This is the underside of a flooding pool-vacuum head, 30,000 a year, in chlorinated water; it guides debris into a neck whose 30 × 61 mm cross barrel has 12 mm stubs reaching x ±40.5 at y 3.5, z 26.5 (x across, y rearward, z up from the floor, mm). It closes a shell with a 2 mm skirt, whose rounded-triangular rim at z 11 spans x ±109.9 and y −90.5 to 57, with 6 mm bosses, for ST2.9 × 22 pan-head screws from below, ending at z 25 at (±38, 29) and (±38, −28.5), windows at (±71.5, 52) and keys at (±24, −85.5) and (±95, −20.5). It also locates 3 × 24 pins at z 14 for 28 × 10 wheels at (0, −80.5) and (±93.5, 16), and four 48.5 × 8.5 clip-in brushes at (±56.5, 41) and, outer ends 20° forward, (±38, −46); each stub may load it with 212 N. The shell's forks, 1.2 mm thick and 9.4 mm to each side of a wheel's middle, stand at z 13 astride the pins and carry the wheels' load. The shell's ribs behind the neck's front stop stand on this part at z 33, x 0, ±4.2 and ±8.4, y −21 to −13.5; a user who leans the head onto its nose wheel puts 743 N on that stop.

Everything here opens up or down, so one two-plate mould without slides makes it, in ASA. The notches under the two hooks are cored from below, so they narrow upward at 1°; if they widened upward, as the keys' notches do, they would grip the core by 0.035 mm a side. Each hook's root slants out over its notch's edge, since an upright root behind that edge would shut in a slit 0.05 mm high between hook and plate. The plate is 2 mm thick, and its edge stays 0.3 mm inside the skirt.

The mouth is 62.5 × 36.5 mm. Its throat follows the barrel closely, since that gap is the only seal. Half-round seats with 0.15 mm of play a side carry the stubs. The screw towers stand close by and socket the shell's bosses 1.5 mm deep, which takes shear off the screws.

Each wheel pin lies in a bed between end walls 24.8 mm apart. The slot below it necks down to 2 mm: sand falls through, the 3 mm pin can't. Ribs tie the wings and nose to the towers. Two rear hooks reach 0.8 mm into the skirt's windows, and four 6 mm holes flood and drain the hollow. The two cored pockets beside the mouth differ in width.

CAD program (CadQuery, mm):

```python
"""Sole."""

import math
import cadquery as cq

WALL = 2.0
THIN_WALL = 1.5  # wells, throat and saddles
RIB = 1.0  # at the tip
BEARING_RIB = 1.2  # thickness of the shell's forks, which stand on the axles beside their beds
DRAFT = 1.0
FINE_DRAFT = 0.6  # ribs, long cores and faces that fit
LEAD_IN = 0.4
PLAY = 0.2  # between mouldings
WIDE_PLAY = 0.3  # a side, round the sole
PIVOT_PLAY = 0.15  # a side
RIM_Z = 11.0  # the skirt's rim and the sole's underside, above the floor
SOLE_TOP = RIM_Z + WALL
STATIONS = [
    (0, -90.5, 29, 0, -67, 2.5, 2.5, 1),
    (13, -89, 29, 7, -65.5, 2.5, 2.5, 1),
    (26, -85, 29, 14, -61, 2.5, 2.5, 1),
    (41, -77, 29, 21.5, -53.5, 3, 3, 1),
    (57, -64.5, 29, 28.5, -44, 3.5, 3.5, 1.5),
    (72, -49.5, 29, 35, -32.5, 4, 4, 1.5),
    (86, -33, 29, 41, -19, 4.5, 4.5, 2),
    (97, -17.5, 29, 45.5, -4.5, 5, 5.5, 2),
    (105, -3, 29, 48.5, 8.5, 5, 6, 2),
    (109.5, 11, 28.5, 50, 18.5, 5, 6.5, 2),
    (108.5, 24, 28, 51, 27, 5, 7, 2),
    (101, 35.5, 28, 51.5, 34, 4.5, 7, 1.5),
    (89.5, 44, 29, 52, 39.5, 4.5, 7, 1),
    (77, 49.5, 30.5, 52, 44, 4, 7, 0.5),
    (66, 53, 32, 52, 47.5, 3.5, 6.5, 0.5),
    (58, 55.5, 33, 51, 50, 2.5, 5, 0.5),
    (50.5, 56.5, 34, 48.5, 51.5, 1.5, 3.5, 0.5),
    (42, 57, 34, 42, 52, 1.2, 3, 0.5),
    (30, 57, 34, 30, 52, 1.2, 3, 0.5),
    (16, 57, 34, 16, 52, 1.2, 3, 0.5),
    (0, 57, 34, 0, 52, 1.2, 3, 0.5),
]
SKIRT_DRAFT = 3.0
TROUGH_FLOOR = 15.0
HOOKS = [(71.5, 52)]  # each wing of the sole snaps into a window of the rear skirt
HOOK_BARB, HOOK_H, HOOK_RAMP = 0.8, 2.5, 30.0
KEYS = [(24, -85.5), (95, -20.5)]  # plain keys where a window would show, since the moulds have no lifters
KEY_W, KEY_DEPTH = 6.0, 1.2
SCREW_X, SCREW_YS = 38.0, (29.0, -28.5)
SCREW_SEAT = RIM_Z + 3.2
COUNTERBORE_D, CLEARANCE_D = 7.5, 3.5
BOSS_D = 6.0
TOWER_D, BOSS_SOCKET = 9.0, 1.5  # each boss stands in a socket of the sole's tower, which locates it and takes the shear
SCREWS = [(side * SCREW_X, y) for y in SCREW_YS for side in (1, -1)]
PIVOT_Y, PIVOT_Z = 3.5, 26.5
BARREL_R, BARREL_L = 15.0, 61.0
STUB_D = 12.0
STUB_FILLET = 1.0
MOUTH_W, MOUTH_FRONT, MOUTH_BACK = 62.5, -19.0, 17.5
POCKET_ENDS = (40.5, -44.5)  # under the two saddles; one is wider than the other
HOOD_TOP, HOOD_BACK = 33.0, -6.0  # roof and cheeks of the throat, which leave a narrow gap round the barrel
HOOD_LIP_T, HOOD_ROOT_T = 2.5, 3.0  # the roof backs up the front stop
GUSSET_X = 7.8  # two gussets tie the hood to the nose wheel's well
LIP_Y = 14.0  # the mouth's rear lip, half a millimetre off the barrel
DRAINS, DRAIN_D = [(51.5, 13), (25, -55.5)], 6.0
PRY_SLOTS, PRY_W, PRY_DEPTH = [(83, -36.5)], 5.5, 1.3
SOLE_RIBS = [  # x, y and top at each end; they tie the wings and the nose to the screw towers and the throat
    ((38, 29, 26), (86, 32, 22.5)),
    ((41.5, 0, 26), (86, 0, 22.5)),
    ((71.5, 31, 23), (71.5, 35.5, 19.5)),
    ((41, -20, 26), (88, -20, 16)),
    ((38, -28.5, 26), (38, -20, 26)),
    ((38, 29, 26), (38, 18, 26)),
    ((38, -28.5, 26), (38, -42, 19.5)),
    ((38, -28.5, 26), (7.8, -65, 22.5)),
    ((38, -28.5, 26), (0, -28.5, 26)),
]
WHEEL_D = 28.0
AXLE_D, AXLE_L, AXLE_PLAY = 3.0, 24.0, 0.2  # ISO 2338 pin, 23.5 to 24.5 long
AXLE_Z = WHEEL_D / 2
NOSE_AXLE_Y, REAR_AXLE_Y, TRACK = -80.5, 16.0, 187.0
WELL_W, WELL_L, WELL_TOP = 14.0, 31.0, 23.0
CROSS_SLOT_L, CROSS_SLOT_W = 22.0, 4.2  # under each axle
CROSS_SLOT_NECK = 2.0  # sand falls through, the axle can't: it is laid in from above, and the shell shuts it in
BED_L, BED_TOP = AXLE_L + 0.8, 15.2  # between rigid end walls
FORK_X = 9.4
WHEELS = [(0, NOSE_AXLE_Y), (TRACK / 2, REAR_AXLE_Y), (-TRACK / 2, REAR_AXLE_Y)]
STRIP_L = 48.5
STRIP_W = 8.5
STRIP_H = 6.7
STRIP_Z = RIM_Z + 0.8
STRIP_PLACES = [(56.5, 41, 0), (38, -46, -20)]  # x, y, angle; the strip's own x points outward
CLIP_X = 18.0
CLIP_W = 3.0
CLIP_T = 1.2
NUB_W, NUB_DEPTH, NUB_X = 1.4, 0.7, 15.0  # three nubs key the strip in its well


def slope(degrees):
    return math.tan(math.radians(degrees))


def both_sides(spots):
    return [(side * x, y) for x, y in spots for side in (1, -1)]


def copies(tool, places):
    """The tool at each of the places, which are points or locations."""
    return cq.Workplane().pushPoints(places).eachpoint(lambda place: tool.val().moved(place))


def pad(sketch, z0, z1, draft=FINE_DRAFT):
    """A sketch that stands at z0 and narrows toward z1."""
    return cq.Workplane(origin=(0, 0, z0)).placeSketch(sketch).extrude(z1 - z0, taper=draft)


def block(x0, x1, y0, y1, z0, z1, draft=FINE_DRAFT, corner=0.0):
    """A block that stands at z0 and narrows toward z1, or widens if the draft is negative."""
    x, y, width, length = (x0 + x1) / 2, (y0 + y1) / 2, abs(x1 - x0), abs(y1 - y0)
    if draft < 0:
        growth = 2 * (z1 - z0) * slope(-draft)
        return (
            cq.Workplane(origin=(x, y, z0))
            .rect(width, length)
            .workplane(offset=z1 - z0)
            .rect(width + growth, length + growth)
            .loft(ruled=True)
        )
    plan = cq.Sketch().push([(x, y)]).rect(width, length).reset()
    if corner:
        plan = plan.vertices().fillet(corner).reset()
    return pad(plan, z0, z1, draft)


def oval(length, width, z0, z1, draft=FINE_DRAFT):
    return pad(cq.Sketch().slot(length - width, width), z0, z1, draft)


def post(d, z0, z1, draft=FINE_DRAFT):
    return cq.Workplane(obj=cq.Solid.makeCone(d / 2, d / 2 - (z1 - z0) * slope(draft), z1 - z0, cq.Vector(0, 0, z0)))


def across(outline, x0, x1):
    """An outline of (y, z) points, drawn out along x."""
    return cq.Workplane("YZ", origin=(x0, 0, 0)).polyline(outline).close().extrude(x1 - x0)


def ring(half):
    """A closed curve from its right half; it starts in the middle of the rear edge."""
    points = [*half[::-1], *(cq.Vector(-p.x, p.y, p.z) for p in half[1:-1])]
    return cq.Edge.makeSpline(points, periodic=True, parameters=[float(i) for i in range(len(points) + 1)])


def headings(half):
    """The direction of a ring at each of its stations, from the nose toward the rear."""
    run = [cq.Vector(-half[1].x, half[1].y, half[1].z), *half, cq.Vector(-half[-2].x, half[-2].y, half[-2].z)]
    return [(after - before).normalized() for before, after in zip(run, run[2:])]


def inward(half):
    return [cq.Vector(-h.y, h.x, 0).normalized() for h in headings(half)]


def rim(inset=0.0, z=RIM_Z):
    points = [cq.Vector(x, y, z) for x, y, *_ in STATIONS]
    return [p + n * inset for p, n in zip(points, inward(points))]


def on_rim(spots):
    """Places on the rim, on both sides: x runs along it and y inward."""
    edge = ring(rim())
    places = []
    for x, y in both_sides(spots):

        def distance(u):
            return (edge.positionAt(u, mode="parameter") - cq.Vector(x, y, RIM_Z)).Length

        # the nearest station first, then ever finer steps between the stations
        u, step = float(min(range(2 * len(STATIONS) - 2), key=distance)), 0.5
        while step > 1e-9:
            u = min((u, u - step, u + step), key=distance)
            step /= 2
        p = edge.positionAt(u, mode="parameter")
        tangent = edge.tangentAt(u, mode="parameter")
        places.append(cq.Location(cq.Plane((p.x, p.y, 0), tangent * -1, (0, 0, 1))))
    return places


def stub_seat():
    """Half of a plain bearing for the stubs, open upward, with a lead-in."""
    r = STUB_D / 2 + PIVOT_PLAY
    plane = cq.Workplane("YZ", origin=(0, PIVOT_Y, PIVOT_Z))
    lead_in = [(-r - 0.8, 1), (-r + 0.4, -1.5), (r - 0.4, -1.5), (r + 0.8, 1)]
    seat = plane.circle(r).extrude(50, both=True)
    return seat.union(cq.Workplane("YZ", origin=(0, PIVOT_Y, PIVOT_Z)).polyline(lead_in).close().extrude(50, both=True))


def axle_seat():
    """Half of a seat for an axle, open upward, with a lead-in."""
    r = (AXLE_D + AXLE_PLAY) / 2
    z, flare = AXLE_Z + AXLE_D / 2 - r, [(r + 0.02, 0.6), (r + LEAD_IN, 1.3), (r + LEAD_IN + 0.2, 12)]
    return (
        cq.Workplane("YZ", origin=(0, 0, z))
        .moveTo(-r, 0)
        .threePointArc((0, -r), (r, 0))
        .polyline([*flare, *((-y, h) for y, h in flare[::-1])], includeCurrent=True)
        .close()
        .extrude(BED_L / 2, both=True)
    )


STRIPS = [cq.Location((x, y, 0), (0, 0, 1), angle) for x, y, angle in STRIP_PLACES] + [cq.Location((-x, y, 0), (0, 0, 1), 180 - angle) for x, y, angle in STRIP_PLACES]
STRIP_ROOF = STRIP_Z + STRIP_H
HOOD_LIP = PIVOT_Y - BARREL_R - 2 * PLAY


def nubs(z0, z1):
    """The three ribs in a brush's well."""
    half, side, end = NUB_W / 2, STRIP_W / 2 + PLAY - NUB_DEPTH, STRIP_L / 2 + PLAY - NUB_DEPTH
    return [
        block(-end - 2, -end, -half, half, z0, z1, -FINE_DRAFT),
        *(block(NUB_X - half, NUB_X + half, way * side, way * (side + 2), z0, z1, -FINE_DRAFT) for way in (1, -1)),
    ]


def wheel_well():
    """A wheel's pocket, and the necked slot under its axle."""
    half = [(CROSS_SLOT_W / 2, RIM_Z - 1), (CROSS_SLOT_W / 2, RIM_Z), (CROSS_SLOT_NECK / 2, RIM_Z + 0.7), (CROSS_SLOT_NECK / 2, SOLE_TOP)]
    well = block(-WELL_W / 2, WELL_W / 2, -WELL_L / 2, WELL_L / 2, RIM_Z - 1, WELL_TOP + 1, corner=1.5)
    return well.union(across([*half, *((-y, z) for y, z in half[::-1])], -CROSS_SLOT_L / 2, CROSS_SLOT_L / 2))


def brush_well():
    well = oval(STRIP_L + 2 * PLAY, STRIP_W + 2 * PLAY, RIM_Z - 1, STRIP_ROOF)
    for x, side in ((x, side) for x in (CLIP_X, -CLIP_X) for side in (1, -1)):  # windows for the strip's clips
        well = well.union(block(x - CLIP_W / 2 - 0.6, x + CLIP_W / 2 + 0.6, side * (STRIP_W / 2 - CLIP_T - 1), side * (STRIP_W / 2 + PLAY + 0.05), RIM_Z - 1, STRIP_ROOF + THIN_WALL + 1))
    for nub in nubs(RIM_Z, STRIP_ROOF + 1):
        well = well.cut(nub)
    return well


def sole_hollows():
    """All that is open to the underside."""
    below = RIM_Z - 1
    throat = [(MOUTH_FRONT - 1, below), (MOUTH_BACK, below), (MOUTH_BACK, RIM_Z + 0.5), (LIP_Y, TROUGH_FLOOR - THIN_WALL), (LIP_Y - 0.2, HOOD_TOP + 1), (HOOD_LIP + 0.03, HOOD_TOP + 1), (HOOD_LIP, HOOD_TOP - HOOD_LIP_T), (MOUTH_FRONT - 1, HOOD_TOP - HOOD_ROOT_T)]
    pockets = [block(math.copysign(MOUTH_W / 2 + THIN_WALL, end), end, MOUTH_FRONT, MOUTH_BACK, below, PIVOT_Z - THIN_WALL) for end in POCKET_ENDS]
    saddle = cq.Workplane("YZ", origin=(0, PIVOT_Y, PIVOT_Z)).circle(STUB_D / 2 + THIN_WALL).extrude(50, both=True)
    mouth = block(-MOUTH_W / 2, MOUTH_W / 2, MOUTH_FRONT, MOUTH_BACK + 1, below, HOOD_TOP + 2)
    return (
        pockets[0]
        .union(pockets[1])
        .cut(saddle)
        .union(mouth.intersect(across(throat, -MOUTH_W, MOUTH_W)))
        .union(copies(wheel_well(), WHEELS))
        .union(copies(brush_well(), STRIPS))
        .union(copies(post(COUNTERBORE_D, below, SCREW_SEAT, DRAFT), SCREWS))
        .union(copies(post(CLEARANCE_D, SCREW_SEAT, PIVOT_Z + 1), SCREWS))
        .union(copies(post(DRAIN_D, below, SOLE_TOP + 1, DRAFT), both_sides(DRAINS)))
    )


def hook():
    """It reaches over its notch into the skirt's window, and its ramp spreads the skirt on the way in."""
    root, tip, seat, top = WALL + WIDE_PLAY + KEY_DEPTH + PLAY, WALL + WALL * slope(SKIRT_DRAFT) - HOOK_BARB, SOLE_TOP + 0.05, SOLE_TOP + HOOK_H
    ramp = [(tip, seat), (tip + 0.01, seat + 0.5), (tip + (HOOK_H - 0.5) * slope(HOOK_RAMP), top)]
    return across([(root, SOLE_TOP - 1), (root - 2 * PLAY, seat), *ramp, (root + WALL - 0.1, top), (root + WALL, SOLE_TOP - 1)], PLAY - KEY_W / 2, KEY_W / 2 - PLAY)  # the root slants out over the notch's edge, so that no slit is shut in


def sole_rib(start, end):
    run_x, run_y, high = end[0] - start[0], end[1] - start[1], max(start[2], end[2])
    length = math.hypot(run_x, run_y)
    half = RIB / 2 + (high - SOLE_TOP) * slope(FINE_DRAFT)
    side = across([(0, RIM_Z), (length + 1, RIM_Z), (length + 1, end[2]), (0, start[2])], -WALL, WALL)
    rib = side.intersect(block(-half, half, 0, length + 0.5, SOLE_TOP - 1, high + 1))
    return rib.rotate((0, 0, 0), (0, 0, 1), math.degrees(math.atan2(-run_x, run_y))).translate((start[0], start[1], 0))


gap = WALL + WIDE_PLAY
front, back, cheek = MOUTH_FRONT - WALL, MOUTH_BACK + THIN_WALL, MOUTH_W / 2 + THIN_WALL
sole = block(-120, 120, -100, 70, RIM_Z, SOLE_TOP)

# Throat, saddles and hood
sole = (
    sole.union(block(POCKET_ENDS[1] - THIN_WALL, POCKET_ENDS[0] + THIN_WALL, front, back, RIM_Z, PIVOT_Z))
    .union(block(-cheek, cheek, front, HOOD_BACK, RIM_Z, HOOD_TOP))
    .cut(block(-MOUTH_W / 2, MOUTH_W / 2, LIP_Y - 1, back + 1, TROUGH_FLOOR, HOOD_TOP, -FINE_DRAFT))
    .cut(across([(HOOD_LIP + 0.4, HOOD_TOP - 2), (HOOD_LIP + 0.4, HOOD_TOP + 1), (HOOD_LIP - 0.6, HOOD_TOP + 1)], -MOUTH_W / 2 + 1, MOUTH_W / 2 - 1))  # the lip is bevelled to the neck's foot
    .cut(stub_seat())
)
for side in (1, -1):  # room for the stubs' fillets
    sole = sole.cut(cq.Workplane(obj=cq.Solid.makeCone(STUB_D / 2 + STUB_FILLET, STUB_D / 2, STUB_FILLET, cq.Vector(side * (BARREL_L / 2 + LEAD_IN), PIVOT_Y, PIVOT_Z), cq.Vector(side, 0, 0))))

# Wells, axle beds, screw towers and ribs
bed = (AXLE_D + AXLE_PLAY) / 2 + THIN_WALL
sole = sole.union(copies(block(-WELL_W / 2 - THIN_WALL, WELL_W / 2 + THIN_WALL, -WELL_L / 2 - THIN_WALL, WELL_L / 2 + THIN_WALL, RIM_Z, WELL_TOP, corner=3), WHEELS))
for side in (1, -1):
    sole = sole.union(copies(block(side * (FORK_X + BEARING_RIB / 2 + WIDE_PLAY), side * (BED_L / 2 + WALL), -bed, bed, RIM_Z, BED_TOP), WHEELS))
sole = sole.cut(copies(axle_seat(), WHEELS))
sole = sole.union(copies(oval(STRIP_L + 2 * THIN_WALL, STRIP_W + 2 * THIN_WALL, RIM_Z, STRIP_ROOF + THIN_WALL), STRIPS))
for start, end in SOLE_RIBS:
    rib = sole_rib(start, end)
    sole = sole.union(rib).union(rib.mirror("YZ"))
sole = (
    sole.union(copies(post(COUNTERBORE_D + 2 * THIN_WALL, RIM_Z, SCREW_SEAT + WALL, DRAFT), SCREWS))
    .union(copies(post(TOWER_D, RIM_Z, PIVOT_Z), SCREWS))
    .cut(copies(post(BOSS_D + PLAY, PIVOT_Z - BOSS_SOCKET, PIVOT_Z, -DRAFT), SCREWS))
    .cut(copies(post(BOSS_D + PLAY, PIVOT_Z - LEAD_IN, PIVOT_Z, -40), SCREWS))
)
nose, half = NOSE_AXLE_Y + WELL_L / 2 - 2, RIB / 2 + (HOOD_TOP - SOLE_TOP) * slope(FINE_DRAFT)
gusset = across([(nose, RIM_Z), (front + 1, RIM_Z), (front + 1, HOOD_TOP), (front, HOOD_TOP), (nose, WELL_TOP - 1)], -WALL, WALL)
gusset = gusset.intersect(block(-half, half, nose - 1, 0, SOLE_TOP - 1, HOOD_TOP))
sole = sole.union(copies(gusset, [(GUSSET_X, 0), (-GUSSET_X, 0)]))

# The outline follows the inside of the skirt
outlines = [cq.Wire.assembleEdges([ring(rim(gap + (z - RIM_Z) * slope(SKIRT_DRAFT), z))]) for z in (RIM_Z - 1, HOOD_TOP + 1)]
sole = sole.intersect(cq.Workplane(obj=cq.Solid.makeLoft(outlines, True)))
for spots, draft in ((KEYS, -DRAFT), (HOOKS, DRAFT)):  # a hook covers its notch, which is cored from below
    sole = sole.cut(copies(block(-KEY_W / 2 - PLAY, KEY_W / 2 + PLAY, 0, gap + KEY_DEPTH, RIM_Z - 1, SOLE_TOP + 1, draft), on_rim(spots)))
sole = sole.union(copies(hook(), on_rim(HOOKS)))
sole = sole.cut(copies(block(-PRY_W / 2, PRY_W / 2, 0, gap + PRY_DEPTH, RIM_Z - 1, SOLE_TOP + 1, -DRAFT), on_rim(PRY_SLOTS)))
sole = sole.cut(sole_hollows())

result = sole
```
